- Carries an ankle drive and sets the shank's length. Datum: ankle axis; heights outward from the leg's inner face.
- Shank: a channel 30.1 mm wide, floor at height 30. Two M6 screws cross it, 151 and 170 mm above the axis at the nominal setting. Travel 20 mm shorter, 60 longer; the screws end it.
- Clamp nut: 13.9 mm wide, entering from the user's side up to height 19. A channel in its side, 5.4 × 6 mm, lets the cable past.
- Groove cover: 1.5 mm sheet, 30 mm wide, on the bar's user side at height 4, from 28 to 123 mm above the axis. Two M3 screws hold it, 48 mm above the axis and 22 mm apart.
- Drive housing: 82 mm across, face at 31, eight M3 and a 3 mm dowel on a 73.5 mm circle.
- Cable hood on the drive: stands on the flange's outer face, up to 52 mm above the axis; its spigot, 16.5 mm wide, lines the cable's window.
- Output bearing 65 mm across, its near face at 29; seal 55 × 4 mm at 18.7.
- Hub: two 8 mm dogs reaching radius 29.5, stopped at ±30 degrees through 2 mm buffers; 330 N m.
- Joint peak 98 N m. One 5 mm cable with its plug runs from shank to drive; thin sensor leads join it from the foot.
- Same piece left and right; 80 a year.

Bearing seat, stops and sliding bar must stay in line, so they are one piece, milled from 7075 plate and anodised.

The bar is 30 × 26 mm. A 14 mm groove from the user's side takes both the nut and the cable, leaving an 11 mm web for the screws to clamp. Peak torque bends this section to 98,000 / 3650 = 27 MPa. The web's slot is 6.6 × 105 mm, and its ends stop the length setting.

The 12 mm flange clamps the bearing in a 65 mm seat and holds the seal from the other side. Between them lies a closed room whose two lugs carry the buffers, so the stops are out of reach of fingers. With ±30 degrees the room is symmetrical, and one piece serves both ankles. A 17 × 9 mm window passes the cable's plug and the thin leads.

The part in CadQuery (millimetres):

```python
"""Slide."""

import math
import cadquery as cq

THIGH, SHANK = 430, 405
SHANK_SETTING = (-20, 60)
ANKLE_RANGE = (-30, 30)
PITCH = {3: 0.5, 4: 0.7, 5: 0.8, 6: 1, 8: 1.25, 10: 1.5, 12: 1.75, 16: 2}
CLEAR = {3: 3.4, 4: 4.5, 5: 5.5, 6: 6.6, 8: 9, 10: 11, 12: 13, 16: 17}
SINK = 2.24  # ISO 10642 head over thread diameter
EDGE_BREAK = 0.3
CORNER_R = 6.5
ROLLER_OD = 65
ROLLER_RELIEF = 57
SEAL_D = 45
SEAL_OD = 55
SEAL_B = 4
FLANGE_IN, FLANGE_OUT = 19, 31
SEAL_Z = 18.7
ROLLER_Z = 29
HOUSING_D = 82
HUMP_TOP = 53
HUMP_HALF = 19
HUMP_FOOT = (28, 30)
FLANGE_R, FLANGE_ANGLES = 36.75, range(144, 397, 36)
STOP_Z, STOP_R, STOP_PLAY, LUG_RELIEF = 22.5, 30, 0.5, 2.1  # the closed room of the stops, between seal and output bearing
DOG_W = 8
BUFFER = (2, 7, 5.5)
BAR_HALF, BAR_IN, BAR_OUT, BAR_LOW = 15, 4, 30, 28
GROOVE_W, GROOVE_FLOOR, GROOVE_FLARE, WELL_Y = 14, 11, 4, 34  # the looms' way
WINDOW_HALF, WINDOW_Y, WINDOW_FLOOR = 8.5, (42, 51), 18.5  # passes the cable's plug and the thin leads
STRIP_SCREWS = [(-11, 48), (11, 48)]
# from the upper axis down; the slide's bar from its own axis up
THIGH_LINK = {"length": THIGH, "pad": 279}
SHANK_LINK = {"length": SHANK, "pad": 235, "setting": SHANK_SETTING, "bar": 240}
CLAMP_Y = [link["length"] - link["pad"] for link in (THIGH_LINK, SHANK_LINK)]  # the clamp screws, from the slide's axis


def polar(r, angle):
    return r * math.cos(math.radians(angle)), r * math.sin(math.radians(angle))


def ring(r, angles):
    return [polar(r, a) for a in angles]


def both(half):
    """An outline from its +X half."""
    return [*half, *[(-x, y) for x, y in half[::-1]]]


R_HOUSING = HOUSING_D / 2
CLOCK_PIN = polar(FLANGE_R, 270)
DOG_R = STOP_R - STOP_PLAY
LUG_TOP = HUMP_TOP - 1


def level(z):
    return cq.Workplane("XY", origin=(0, 0, z))


def slab(x, y, z, radius=0.0):
    """A block between these limits, its corners rounded as seen along Z."""
    block = cq.Workplane("XY").box(x[1] - x[0], y[1] - y[0], z[1] - z[0], centered=False).translate((x[0], y[0], z[0]))
    return block.edges("|Z").fillet(radius) if radius else block


FLANGE_B = FLANGE_OUT - FLANGE_IN
ANKLE_STOPS = ANKLE_RANGE


def beside_arm(angle, along, aside):
    """A point beside an arm that stands at this angle, on the side toward which it has turned."""
    (x, y), (dx, dy) = polar(along, angle - 90), polar(math.copysign(aside, angle), angle)
    return x + dx, y + dy


def flange_plate(bar):
    """A circle, the hump that takes the looms, and the bar, with the inner corners between them rounded."""
    inset = 1
    hump = (
        level(FLANGE_IN)
        .polyline(both([(HUMP_FOOT[0] - inset, HUMP_FOOT[1] - 2 * inset), (HUMP_HALF - 0.7 * inset, HUMP_TOP - inset)]))
        .close()
        .extrude(FLANGE_B)
        .edges("|Z").edges(">Y").fillet(5 - inset)
    )
    return (
        level(FLANGE_IN)
        .circle(R_HOUSING)
        .extrude(FLANGE_B)
        .union(hump)
        .union(slab((-BAR_HALF, BAR_HALF), (0, bar), (FLANGE_IN, FLANGE_OUT), 3))
        .faces("<Z").wires().toPending()
        .offset2D(CORNER_R)
        .offset2D(-CORNER_R)
        .extrude(FLANGE_B, combine=False)
    )


def stop_room(ends):
    """The room in which the hub's dogs swing. The two lugs between end the joint's range; they bear 330 N m, at which the gear jumps its teeth."""
    face, (low, high) = DOG_W / 2 + BUFFER[0], sorted(ends)
    swing = (
        level(STOP_Z)
        .polyline([beside_arm(low, 0, face), beside_arm(low, R_HOUSING, face), polar(3 * R_HOUSING, (low + high) / 2 - 90),
                   beside_arm(high, R_HOUSING, face), beside_arm(high, 0, face)])
        .close()
        .extrude(FLANGE_B)
    )
    corners = [beside_arm(a, DOG_R, face - LUG_RELIEF) for a in ends]
    return (
        swing.union(swing.rotate((0, 0, 0), (0, 0, 1), 180))
        .intersect(level(STOP_Z).circle(STOP_R).extrude(FLANGE_B))
        .union(level(STOP_Z).circle(SEAL_D / 2 + STOP_PLAY).extrude(FLANGE_B))
        .union(level(STOP_Z).pushPoints([*corners, *[(-x, -y) for x, y in corners]]).circle(LUG_RELIEF).extrude(FLANGE_B))
    )


def flange(ends, window_floor, bar):
    """The flange that carries a drive: it clamps the output bearing, holds the seal and lets the looms through.
    Its face toward the user is smooth: the stops are shut in behind the seal"""
    return (
        flange_plate(bar)
        .union(slab((-BAR_HALF, BAR_HALF), (BAR_LOW, bar), (BAR_IN, FLANGE_IN), 3))
        .cut(level(ROLLER_Z).circle(ROLLER_OD / 2).extrude(FLANGE_OUT - ROLLER_Z))
        .cut(level(ROLLER_Z - STOP_PLAY).circle(ROLLER_RELIEF / 2).extrude(STOP_PLAY))
        .cut(level(SEAL_Z).circle(SEAL_OD / 2).extrude(SEAL_B))
        .cut(stop_room(ends))
        .cut(slab((-WINDOW_HALF, WINDOW_HALF), WINDOW_Y, (window_floor, FLANGE_OUT), 3.2))
    )


def slide_blank(ends, link):
    low, high = (y + setting for y, setting in zip(CLAMP_Y, link["setting"]))
    bar = link["bar"]
    half = GROOVE_W / 2
    groove = (
        cq.Workplane("XY")
        .moveTo(-BAR_HALF, 0)
        .lineTo(BAR_HALF, 0)
        .lineTo(BAR_HALF, BAR_LOW)
        .lineTo(half + GROOVE_FLARE, BAR_LOW)
        .tangentArcPoint((half, BAR_LOW + GROOVE_FLARE), relative=False)
        .lineTo(half, bar)
        .lineTo(-half, bar)
        .lineTo(-half, BAR_LOW + GROOVE_FLARE)
        .tangentArcPoint((-half - GROOVE_FLARE, BAR_LOW), relative=False)
        .lineTo(-BAR_HALF, BAR_LOW)
        .close()
        .extrude(GROOVE_FLOOR)
    )
    slot = (  # its ends stop the clamp screws
        level(FLANGE_IN)
        .center(0, (low + high) / 2)
        .slot2D(high - low + 6.1, CLEAR[6], 90)
        .extrude(BAR_OUT - FLANGE_IN)
    )
    return (
        flange(ends, WINDOW_FLOOR, bar)
        .cut(slab((-R_HOUSING, R_HOUSING), (LUG_TOP, bar), (BAR_OUT, FLANGE_OUT)))
        .cut(groove)
        .cut(slab((-half, half), (WELL_Y, bar + 10), (0, FLANGE_IN), 5.2))  # room for the cable and the clamp nut
        .cut(slot)
    )


ends = ANKLE_STOPS
link = SHANK_LINK

# the flange's screws are sunk from below, where y runs the other way
underside = cq.Workplane(cq.Plane(origin=(0, 0, FLANGE_IN), xDir=(1, 0, 0), normal=(0, 0, -1)))

result = (
    slide_blank(ends, link)
    .copyWorkplane(underside)
    .pushPoints([(x, -y) for x, y in ring(FLANGE_R, FLANGE_ANGLES)])
    .cskHole(CLEAR[3], 3 * SINK, 90)
    .cut(level(FLANGE_IN).pushPoints([CLOCK_PIN]).circle(3.02 / 2).extrude(FLANGE_B))
    # a blind thread has three pitches of core hole under it
    .cut(level(BAR_IN).pushPoints(STRIP_SCREWS).circle(3 / 2).extrude(6))
    .cut(level(BAR_IN).pushPoints(STRIP_SCREWS).circle((3 - PITCH[3]) / 2).extrude(6 + 3 * PITCH[3]))
    # the roller bearing's lead-in
    .cut(cq.Workplane(obj=cq.Solid.makeCone(ROLLER_OD / 2 + EDGE_BREAK, ROLLER_OD / 2, EDGE_BREAK,
                                            cq.Vector(0, 0, FLANGE_OUT), cq.Vector(0, 0, -1))))
)
```
